- Underside of a hinged solar lid; supports the panel and carries latch and stays.
- Datum: centreline, y aft from the craft's middle, z above ground, lid shut.
- Panel: 480 g, 327 x 340 mm, underside at z = 211.5. Its junction box, 28 x 18 mm at y = 185, hangs to z = 204.
- Rim above, underside at z = 205.2, takes 2.9 mm screws at x, y = ±45, -123.3; ±120, -123.3; ±169.4, -60; ±172, 55; ±166.4, 173; ±163.6, 203; ±125, 224.3; ±75, 226.
- Latch: 3 mm pin at y = -132.5, z = 207, sides at x = ±18.6; spring of 5.5 mm, wire 0.7, at y = -126.5. Its stem, out to x = ±19, stops against the tray at y = -135.
- Stays: 3.5 mm thick, x = ±162.5, 3 mm pins at y = 188, z = 198, pulling 91 N each.
- Deck below at z = 199, open round the stays' pins. A basket's handle tops out at z = 192, y = 40 to 72; the basket must stay seated.
- Wet, outdoors; 20,000 a year.

The laminate is stiff itself, so it needs support, not a full floor. I give it an open grid: bands 7 mm wide round the edge, three across and two lengthwise, with 1.4 mm ribs beneath. The grid saves weight on a lid that opens afloat, and the junction box hangs through one of its windows.

Round the grid a 2.2 mm flange meets the rim and takes the screws. ASA suits the outdoors.

Lugs for latch and stays are moulded on, so their pins need no brackets. Each stay hangs between two 3 mm lugs, 46 N on each, or 46 / (3 × 3) = 5 MPa under the pin. A 3.8 mm spigot centres the spring.

Two blades reach down to z = 193, 1 mm above the basket's handle. They keep the basket seated, and the lid won't latch unless it is home. Two feet rest on the deck. Slides at the sides form the pin holes.

The part in CadQuery (millimetres):

```python
"""Lid tray."""

import cadquery as cq
from math import radians, tan

THIN = 2.0
DRAFT = 1.0
CLEAR = 3.3
LID_BED = 199
LID_EDGE = (230.5, (168.5, 226), (180.5, 25), (173, -128), 26, 22)
PANEL_EDGE = (223, (154.5, 219), (164.3, 30), (157.5, -118.5), 18, 14)
PANEL_TOP = 214
PANEL_THICK = 2.5
TRAY_Z, TRAY_WALL = 203, 2.2
LID_SCREWS = [(45, -123.3), (120, -123.3), (169.4, -60), (172, 55), (166.4, 173), (163.6, 203), (125, 224.3), (75, 226)]
TRAY_RIBS_X, TRAY_RIBS_Y, TRAY_BAND = (-55, 55), (-33, 56, 145), 7  # the tray is an open grid under the stiff laminate
STAY_X = 162.5
STAY_PIVOT = (188, 198)
STAY_THICK = 3.5
STAY_EYE = 4
STAY_LUG = 3
STAY_PLAY = 0.5
STEM_X = 19
STEM_Y = -135
LATCH_Y = -132.5
LATCH_Z = 207
LUG_X = STEM_X + 4.4
SPRING_Y = -126.5
SPRING_D = 5.5
SPRING_WIRE = 0.7
PIN_FIT = 3.15
BASKET_Y = (-43, 155)
BASKET_MID = sum(BASKET_Y) / 2
GRIP_Z = 192
GRIP_HALF = 16


def both(places):
    """Port places, and their twins to starboard."""
    return [(side * x, y) for side in (1, -1) for x, y in places]


def lean(height, draft=DRAFT):
    return abs(height) * tan(radians(draft))


def drafted(rectangle, z0, z1, draft=DRAFT):
    """A rectangle (x0, x1, y0, y1) drawn from z0 to z1, narrowing by the draft."""
    x0, x1, y0, y1 = rectangle
    inset = 2 * lean(z1 - z0, draft)
    return (
        cq.Workplane("XY", origin=((x0 + x1) / 2, (y0 + y1) / 2, z0))
        .rect(x1 - x0, y1 - y0)
        .workplane(offset=z1 - z0)
        .rect(x1 - x0 - inset, y1 - y0 - inset)
        .loft(ruled=True)
    )


def across(profile, x0, x1):
    """A (y, z) profile drawn straight along x."""
    return cq.Workplane("YZ", origin=(x0, 0, 0)).polyline(profile).close().extrude(x1 - x0)


def lid_wire(edge, z, grow=0):
    rear, rear_corner, middle, front_corner, rear_radius, front_radius = edge
    side = cq.Edge.makeThreePointArc(cq.Vector(*front_corner), cq.Vector(*middle), cq.Vector(*rear_corner))
    stern = cq.Edge.makeThreePointArc(cq.Vector(*rear_corner), cq.Vector(0, rear), cq.Vector(-rear_corner[0], rear_corner[1]))

    def moved(point, come, go):
        shift = (come + go).cross(cq.Vector(0, 0, 1)) * (grow / (1 + come.dot(go)))
        return (point + shift).toTuple()[:2]

    x1, y1 = moved(cq.Vector(*rear_corner), side.tangentAt(1), stern.tangentAt(0))
    x2, y2 = moved(side.positionAt(0.5), side.tangentAt(0.5), side.tangentAt(0.5))
    x3, y3 = moved(cq.Vector(*front_corner), cq.Vector(1, 0, 0), side.tangentAt(0))
    wire = (
        cq.Workplane("XY")
        .moveTo(x3, y3)
        .threePointArc((x2, y2), (x1, y1))
        .threePointArc((0, rear + grow), (-x1, y1))
        .threePointArc((-x2, y2), (-x3, y3))
        .close()
        .val()
    )
    face = cq.Face.makeFromWires(wire)
    face = face.fillet2D(rear_radius + grow, [v for v in face.Vertices() if v.Y > 0])
    face = face.fillet2D(front_radius + grow, [v for v in face.Vertices() if v.Y < y3 + 0.01])
    return face.outerWire().moved(cq.Location(cq.Vector(0, 0, z)))


def lid_prism(edge, z0, z1, grow=0, draft=DRAFT):
    """The lid's or the panel's outline from z0 to z1, narrowing by the draft."""
    wires = [lid_wire(edge, z0, grow), lid_wire(edge, z1, grow - lean(z1 - z0, draft))]
    return cq.Workplane(obj=cq.Solid.makeLoft(wires, True))


def latch_lug():
    y, z = LATCH_Y, LATCH_Z
    profile = [(y - 3.5, TRAY_Z), (y + 10, TRAY_Z), (y + 10, TRAY_Z + TRAY_WALL), (y + 3.5, z + 3.5), (y - 3.5, z + 3.5)]
    return across(profile, STEM_X + 0.4, LUG_X).edges("|X").edges(">Z").fillet(3)


def stay_lugs():
    """Lugs on either side of the stay, which thin toward their tips."""
    (y, z), near = STAY_PIVOT, STAY_THICK / 2 + STAY_PLAY - 0.1
    profile = [(y - 8.5, TRAY_Z + 1), (y - 3, z - STAY_EYE), (y + 3, z - STAY_EYE), (y + 8.5, TRAY_Z + 1)]
    return [
        across(profile, x - 1, x + STAY_LUG + 1)
        .edges("|X").edges("<Z").fillet(3)
        .intersect(drafted((x, x + STAY_LUG, -300, 300), TRAY_Z + 1, z - STAY_EYE - 1, 0.7))
        for x in (STAY_X - near - STAY_LUG, STAY_X + near)
    ]


def grid(half):
    return [(-170, 170, y - half, y + half) for y in TRAY_RIBS_Y] + [(x - half, x + half, -130, 230) for x in TRAY_RIBS_X]


def make_lid_tray():
    bed, flange = PANEL_TOP - PANEL_THICK, TRAY_Z + TRAY_WALL

    windows = lid_prism(PANEL_EDGE, bed - TRAY_WALL - 1, bed + 1, -0.3 - TRAY_BAND, -3)
    for band in grid(TRAY_BAND / 2):
        windows = windows.cut(drafted(band, bed - 4, bed + 2, 3))

    tray = (
        lid_prism(LID_EDGE, flange, TRAY_Z, 0, 2)
        .union(lid_prism(PANEL_EDGE, flange - 1, bed, -0.3, 2))
        .cut(lid_prism(PANEL_EDGE, TRAY_Z - 1, bed - TRAY_WALL, -0.3 - THIN, 2))
        .cut(windows)
    )

    inside = lid_prism(PANEL_EDGE, TRAY_Z, bed, -1.3)
    for rib in grid(0.7):
        tray = tray.union(drafted(rib, bed - 1, TRAY_Z + 1, 0.6).intersect(inside))

    # they keep the basket on its seat, and the lid won't latch unless it is home
    for x in TRAY_RIBS_X:
        pad = (x - 0.7, x + 0.7, BASKET_MID - GRIP_HALF, BASKET_MID + GRIP_HALF)
        tray = tray.union(drafted(pad, bed - 1, GRIP_Z + 1, 0.6))

    spring_r = (SPRING_D - 2 * SPRING_WIRE - 0.3) / 2
    spring_peg = cq.Solid.makeCone(spring_r, spring_r - lean(3.5, 5), 3.5, cq.Vector(0, SPRING_Y, flange - 1))
    tray = (
        tray.union(drafted((-14, 14, STEM_Y, -126), flange, TRAY_Z, 2))
        .union(latch_lug().mirror("YZ", union=True))
        .union(cq.Workplane(obj=spring_peg))
    )

    # feet on which the shut lid rests
    tray = tray.union(drafted((164, 166, -100, -80), TRAY_Z + 1, LID_BED, 2).mirror("YZ", union=True))

    for lug in stay_lugs():
        tray = tray.union(lug.mirror("YZ", union=True))

    screws = (
        cq.Workplane("XY", origin=(0, 0, TRAY_Z - 1))
        .pushPoints(both(LID_SCREWS))
        .circle(CLEAR / 2)
        .extrude(TRAY_WALL + 1.1)
    )
    latch_pin = cq.Workplane("YZ").moveTo(LATCH_Y, LATCH_Z).circle(PIN_FIT / 2).extrude(30, both=True)
    stay_pin = cq.Workplane("YZ", origin=(STAY_X - 8, 0, 0)).moveTo(*STAY_PIVOT).circle(PIN_FIT / 2).extrude(16)
    return tray.cut(screws).cut(latch_pin).cut(stay_pin.mirror("YZ", union=True))


result = make_lid_tray()
```
